Liquid refrigerant at up to 38 bar and roughly 48 °C must get from the condenser at the front of a chiller to the receiver at its rear, past the compressor. Taking x rearward from the cabinet's front edge, y to the left of its centre plane and z from the floor, in mm, the line starts in a tee's socket that opens rearward at (182, 224, 116) and ends in the receiver's socket that opens to the left at (674, 61, 235), both 8 in bore and 8 deep, and a clip for 5/16 inch tube holds it at (320, 224, 116). The compressor's base plate has flanges up to z 102 across the way at x 337 and 583, the side cover's louvres reach in to y 235.8, and a bracket for the filter drier has an upright leg whose rear face is at x 663.5, between y 73 and 117; 1,500 lines a year.

The sockets call for 5/16 tube, 7.94 outside, and I make the whole way in one piece of copper. Only the two end joints then have to hold 38 bar.

The line runs straight back for 422 at the tee's own height. That takes it 10 above the base plate's flanges and through the clip. At x 612, behind the plate, it rises by 119 to the receiver's inlet, with nearly 8 between tube and louvres.

At the top it slants inward to x 674, and a last bend of 40° points it at the socket. The final straight of 91 passes behind the drier's bracket with 6.5 to spare.

There are three bends, all of 16 radius, so one tool makes them without a change. The wall is 0.8: 3.8 × 6.34 / (2 × 0.8) = 15 MPa, a modest stress even for annealed copper.

The model, in CadQuery:

```python
"""Liquid line."""

import cadquery as cq

AFT = (1, 0, 0)
BEND_D = 7.94
TUBE_LAP = 8
VALVE_X = 612
LOW_RUN = 116
RECEIVER_X = 674
RECEIVER_Y = 5
RECEIVER_IN = 235
RECEIVER_STUB = 56
TEE_SEAT = 9
LIQUID_Y = 224


def piped(points, d, wall, r):
    """A tube along a line of points, with bends of radius r."""
    path = cq.Wire.makePolygon([cq.Vector(p) for p in points]).fillet(r)
    start = cq.Plane(origin=points[0], normal=cq.Vector(points[1]) - cq.Vector(points[0]))
    return cq.Workplane(start).circle(d / 2).circle(d / 2 - wall).sweep(path)


def in_tee(at, way):
    """Where the tube ends that leaves a tee that way."""
    return (cq.Vector(at) + cq.Vector(way) * TEE_SEAT).toTuple()


RECEIVER_SEAT = RECEIVER_Y + RECEIVER_STUB - TUBE_LAP
COIL_OUT = (165, LIQUID_Y, LOW_RUN)
LIQUID_LINE = [
    in_tee(COIL_OUT, AFT),
    (VALVE_X, LIQUID_Y, LOW_RUN),
    (VALVE_X, LIQUID_Y, RECEIVER_IN),
    (RECEIVER_X, 150, RECEIVER_IN),
    (RECEIVER_X, RECEIVER_SEAT, RECEIVER_IN),
]

result = piped(LIQUID_LINE, BEND_D, 0.8, 16)
```
